Please design the main housing of a hand-held signal finder, 300,000 a year, used outdoors in dry weather. Datum: centre of the outline, z up from the bench, face up.

- Coaxial ports at each end, y 9.5, z 15.5: 9.525 thread, knurled 9.75 neck; inner hexagon 12 across flats, 3.5 thick, seated at x ±41.3; 12.7 washer at ±45.5. At x ±60 each takes 100 N any way, and 1.5 N m.
- Board 75 x 54 with 6 mm corners, centred, its front at z 24.1; 2.2 thread-forming screws at (0, 24), (±34, -23), reaching 5.4 beyond.
- Meter up to z 29.7; its pane, 58.1 x 15.6 at (0, 8.5), up to 31.1.
- 5 mm lamps at (-29, -10.5), (-20, -10.5); 6 mm control shaft in a 7 mm bush at (26.5, -14.5); knob underside z 32.
- Face film 74.7 x 50.7 x 0.3.
- Rear cover 83.5 x 57.5, z 1.5 to 6, lip 1.6 thick; 8 mm snap lugs at x ±12 on the long sides, catching at z 3.3; key notch at the middle of -y, gate vestige at the middle of +x.

The ports' load decides this part. I mould one deep ABS tub, so that no seam crosses a port. The mould parts at a 0.4 mm step at z 15.5, the ports' axis, with 1 degree of draft each way.

A 15 mm collar outside and a flat pad inside make the wall 4.2 mm thick at each port. Two guides 12.15 mm apart hold the hexagon's angle. They run on behind the cover's lip with 0.15 mm of play, so the cover helps to hold the end wall when a cable tugs.

The face is 1.8 mm thick, with a 0.4 mm recess that sets the film just below the surface. Three 4.8 mm bosses have 1.7 mm pilots for the screws. Ribs along the walls stop the cover; one runs on as its key. Four 0.3 mm beads catch the lugs, and their 45 degree catch lets them strip off the mould's core.

The model, in FreeCAD:

```python
"""Shell."""

import math

import FreeCAD as App
import Part
from FreeCAD import Vector

WIDTH, DEPTH, HEIGHT, CORNER_R, EDGE_R = 88, 62, 30, 11, 2.5
STEP_H, STEP = 14, 0.4  # the mould parts here; the wall behind is smaller
RIM_Z = 1.5  # the cover's feet keep its sound slots off the bench
STEP_Z, FACE_Z = RIM_Z + STEP_H, RIM_Z + HEIGHT
DRAFT, RIB_DRAFT = 1, 0.5
RIM_INSET, FACE_WALL, INNER_R, ROOT_R = 2.1, 1.8, 0.6, 0.4  # inside of the mouldings
UNDER_Z, WALL_Y = FACE_Z - FACE_WALL, DEPTH / 2 - RIM_INSET
PANEL_W, PANEL_D, PANEL_R, RECESS = 75, 51, 4.5, 0.4
WINDOW_W, WINDOW_D, WINDOW_Y, WINDOW_R = 58.5, 16, 8.5, 0.4
LEDS = [(-29, -10.5), (-20, -10.5)]  # green, red
LED_HOLE = 5.6
KNOB_AT = (26.5, -14.5)
BUSH_HOLE = 7.6
SCREWS = [(0, 24), (-34, -23), (34, -23)]
BOSS_D = 4.8
PILOT_D = 1.7
PILOT_L = 6
RIB_T, RIB_X, RIB_PROUD, KEY_L = 1.4, 22, 1, 2  # cover stops; one runs on into the cover's lip, so that it fits one way only
GUIDE_T, GUIDE_PROUD, GUIDE_PLAY = 1.7, 3.3, 0.15  # two guides hold each barrel's hexagon while the nut draws it in
BEAD_X, BEAD_L, BEAD, BEAD_H, CATCH_H = 12, 8, 0.3, 1.3, 1.8  # snap beads inside the rim
GATE_ROOM, GATE_ROOM_W, GATE_ROOM_H = 0.5, 4.5, 2  # a pocket inside the rim takes the vestige of the cover's gate
COVER_GAP = 0.15
LIP_T = 1.6
LIP_H = 4.5
F_HOLE = 9.7
PORT_Y = 9.5
SEAT_D = 15
SEAT_R = 0.4
SEAT_X = 45.5
PAD_X = 41.3  # flat seat inside the wall
FLANGE_AF = 12
BOARD_T = 1.6
BOARD_Z = RIM_Z + 21
BOARD_TOP = BOARD_Z + BOARD_T


def rounded_rect(width, depth, radius, at):
    x, y = width / 2 - radius, depth / 2 - radius
    corners = [(x, y, 0), (-x, y, 90), (-x, -y, 180), (x, -y, 270)]
    arcs = [
        Part.makeCircle(radius, at + Vector(cx, cy, 0), Vector(0, 0, 1), angle, angle + 90)
        for cx, cy, angle in corners
    ]
    edges = []
    for arc, following in zip(arcs, arcs[1:] + arcs[:1]):
        edges += [arc, Part.makeLine(arc.Vertexes[-1].Point, following.Vertexes[0].Point)]
    return Part.Wire(edges)


def drafted_block(width, depth, radius, at, height):
    """A rounded block that narrows away from its base; a negative height goes down."""
    inset = abs(height) * math.tan(math.radians(DRAFT))
    base = rounded_rect(width, depth, radius, at)
    end = rounded_rect(width - 2 * inset, depth - 2 * inset, radius - inset, at + Vector(0, 0, height))
    return Part.makeLoft([base, end], True, True)


def case_block(inset, z, height):
    return drafted_block(WIDTH - 2 * inset, DEPTH - 2 * inset, CORNER_R - inset, Vector(0, 0, z), height)


def port_bar(diameter):
    """A bar through both end walls, on the axis of the barrels."""
    bar = Part.makeCylinder(diameter / 2, 2 * SEAT_X)
    bar.Placement = App.Placement(Vector(-SEAT_X, PORT_Y, STEP_Z), App.Rotation(Vector(0, 1, 0), 90))
    return bar


def screw_cones(bottom_r, top_r, height):
    return [Part.makeCone(bottom_r, top_r, height, Vector(x, y, BOARD_TOP)) for x, y in SCREWS]


def ribs(y, grid, size, length):
    """Drafted ribs that hang from the underside of the face."""
    pitch_x, pitch_y, count_x, count_y = grid
    w, d = size[0] / 2, size[1] / 2
    inset = length * math.tan(math.radians(RIB_DRAFT))
    made = []
    for i in range(count_x):
        for j in range(count_y):
            rib = Part.makeWedge(-w, 0, -d, inset - d, inset - w, w, length, d, d - inset, w - inset)
            rib.rotate(Vector(0, 0, 0), Vector(1, 0, 0), -90)
            rib.translate(
                Vector((i - (count_x - 1) / 2) * pitch_x, y + (j - (count_y - 1) / 2) * pitch_y, UNDER_Z)
            )
            made.append(rib)
    return made


def face_hole(x, y, diameter):
    return Part.makeCylinder(diameter / 2, FACE_WALL, Vector(x, y, UNDER_Z))


lean = (UNDER_Z - STEP_Z) * math.tan(math.radians(RIB_DRAFT))
stop_h = UNDER_Z - RIM_Z - LIP_H - COVER_GAP
pad_root, guide_pitch = PAD_X - lean, FLANGE_AF + GUIDE_PLAY + GUIDE_T - 2 * lean
hook_from = pad_root - GUIDE_PROUD
hook_to = WIDTH / 2 - RIM_INSET - LIP_T - 2 * COVER_GAP + stop_h * math.tan(math.radians(RIB_DRAFT))

shell = case_block(0, STEP_Z, FACE_Z - STEP_Z)
shell = shell.makeFillet(EDGE_R, [e for e in shell.Edges if abs(e.CenterOfMass.z - FACE_Z) < 0.001])
shell = shell.fuse(case_block(STEP, STEP_Z, -STEP_H))
shell = shell.fuse(port_bar(SEAT_D)).removeSplitter()
shell = shell.makeFillet(SEAT_R, [e for e in shell.Edges if abs(abs(e.CenterOfMass.x) - SEAT_X) < 0.001])
shell = shell.cut(case_block(RIM_INSET, RIM_Z, UNDER_Z - RIM_Z))

# screw bosses
shell = shell.multiFuse(screw_cones(BOSS_D / 2, BOSS_D / 2 + 0.1, UNDER_Z - BOARD_TOP)).removeSplitter()
shell = shell.makeFillet(INNER_R, [e for e in shell.Edges if abs(e.CenterOfMass.z - UNDER_Z) < 0.001])

# a pad between two guides for each barrel; all ribs stop the cover
shell = shell.multiFuse(ribs(PORT_Y, (2 * pad_root + RIB_T, 1, 2, 1), (RIB_T, guide_pitch), stop_h))
shell = shell.multiFuse(
    ribs(
        PORT_Y,
        (2 * pad_root + RIB_T - GUIDE_PROUD, guide_pitch, 2, 2),
        (RIB_T + GUIDE_PROUD, GUIDE_T),
        stop_h,
    )
)
shell = shell.multiFuse(ribs(0, (RIB_X, 2 * WALL_Y - RIB_PROUD, 3, 2), (RIB_T, 2 * RIB_PROUD), stop_h))
shell = shell.removeSplitter()

# the cover's key
shell = shell.multiFuse(ribs(RIB_PROUD / 2 - WALL_Y, (1, 1, 1, 1), (RIB_T, 2 * RIB_PROUD), stop_h + KEY_L))
# the guides hook behind the cover's lip, which braces the end walls
shell = shell.multiFuse(
    ribs(PORT_Y, (hook_from + hook_to, guide_pitch, 2, 2), (hook_to - hook_from, GUIDE_T), stop_h + KEY_L)
)
shell = shell.removeSplitter()

# beads: a ramp toward the rim, and a catch at 45 degrees, which strips off the mould's core
profile = [(BEAD, -BEAD_H), (0, -BEAD_H), (-BEAD, -BEAD_H / 3), (-BEAD, -BEAD), (0, 0), (BEAD, 0)]
points = [Vector(BEAD_X - BEAD_L / 2, WALL_Y + y, RIM_Z + CATCH_H + z) for y, z in profile]
bead = Part.Face(Part.makePolygon(points + points[:1])).extrude(Vector(BEAD_L, 0, 0))
beads = [bead, bead.mirror(Vector(0, 0, 0), Vector(1, 0, 0))]
beads += [b.mirror(Vector(0, 0, 0), Vector(0, 1, 0)) for b in beads]
shell = shell.multiFuse(beads)

# room for the cover's gate
shell = shell.cut(
    drafted_block(2 * GATE_ROOM, GATE_ROOM_W, ROOT_R, Vector(WIDTH / 2 - RIM_INSET, 0, RIM_Z), GATE_ROOM_H)
)
for pilot in screw_cones(PILOT_D / 2 + 0.05, PILOT_D / 2, PILOT_L):
    shell = shell.cut(pilot)

panel = Part.Face(rounded_rect(PANEL_W, PANEL_D, PANEL_R, Vector(0, 0, FACE_Z)))
window = Part.Face(rounded_rect(WINDOW_W, WINDOW_D, WINDOW_R, Vector(0, WINDOW_Y, FACE_Z)))
shell = shell.cut(panel.extrude(Vector(0, 0, -RECESS)))
shell = shell.cut(window.extrude(Vector(0, 0, -FACE_WALL)))
for x, y in LEDS:
    shell = shell.cut(face_hole(x, y, LED_HOLE))
shell = shell.cut(face_hole(*KNOB_AT, BUSH_HOLE))
shell = shell.cut(port_bar(F_HOLE))

result = shell.removeSplitter()
Part.show(result)
```
